- Guides a lamp's cable, 3 mm thick, down through an aluminium plate
- When the lamp's carrier is lifted off for cleaning, 130 mm of cable is drawn up through it and later pushed back
- Plate: 19 thick, with a reamed hole of 9
- Above the plate nothing may stand out
- Below, a sensor's flange, with the sensor's own circuit board under it, and the edge of the interface board leave a gap 12 wide, centred on the hole; the far face of the sensor's board is 12.6 below the plate, that of the interface board 9.6
- The cable hangs in a loose loop underneath and must chafe on neither the plate nor the boards
- Must stay in place when the cable is pulled upward
- Clean, dry room; 150 a year

A cable that slides needs a smooth, slippery edge, so this is acetal, turned from rod.

The pull comes from above, so the bush goes in from below and its head bears against the plate: a tug seats it. The shank is 9.08 across, a press of 0.08 in the reamed hole, and 19 long, so it ends flush with the top.

The head is 11 across, which leaves 0.5 to each neighbour. It is 15 long and so ends 2.4 beyond the far face of the sensor's board and 5.4 beyond that of the interface board, which keeps the loop off both edges. A head of 12 would clear the interface board alone: it would end 0.6 short of the far face of the sensor's board, and a loop pulled hard to that side could chafe on the edge there.

The bore is 6, twice the cable, so the cable runs through without jamming. Its mouths are rounded by 1.2 above and 2 below, about the most that shank and head allow beside their chamfers.

The part in FreeCAD (millimetres):

```python
"""Lead bush. Pressed in from below, so that a pull on the lead seats its head; the origin is on that shoulder"""

import math

import FreeCAD as App
import Part
from FreeCAD import Vector

EDGE = 0.3
BASE_T = 19
BUSH_SEAT, BUSH_PRESS, BUSH_BORE, BUSH_HEAD_D, BUSH_HEAD_H = 9, 0.08, 6, 11, 15  # the head reaches past the edges of both boards
BUSH_MOUTHS = (1.2, 2)  # radii, above and below


def mouth(z, r, side):
    """The rounding between the bore and the end face at z; side is 1 above and -1 below."""
    x = BUSH_BORE / 2
    k = r * (1 - math.sqrt(0.5))
    return Part.Arc(
        Vector(x, 0, z - side * r),
        Vector(x + k, 0, z - side * k),
        Vector(x + r, 0, z),
    ).toShape()


shank = BUSH_SEAT + BUSH_PRESS
bore_r = BUSH_BORE / 2
head_r = BUSH_HEAD_D / 2
top_r, bottom_r = BUSH_MOUTHS

# half section in the XZ plane
outside = Part.makePolygon([
    Vector(bore_r + top_r, 0, BASE_T),
    Vector(shank / 2 - EDGE, 0, BASE_T),
    Vector(shank / 2, 0, BASE_T - EDGE),
    Vector(shank / 2, 0, 0),
    Vector(head_r, 0, 0),
    Vector(head_r, 0, -BUSH_HEAD_H + EDGE),
    Vector(head_r - EDGE, 0, -BUSH_HEAD_H),
    Vector(bore_r + bottom_r, 0, -BUSH_HEAD_H),
])
bore = Part.makeLine(
    Vector(bore_r, 0, -BUSH_HEAD_H + bottom_r),
    Vector(bore_r, 0, BASE_T - top_r),
)
section = Part.Wire(
    outside.Edges + [mouth(-BUSH_HEAD_H, bottom_r, -1), bore, mouth(BASE_T, top_r, 1)]
)

result = Part.Face(section).revolve(Vector(0, 0, 0), Vector(0, 0, 1), 360)
Part.show(result)
```
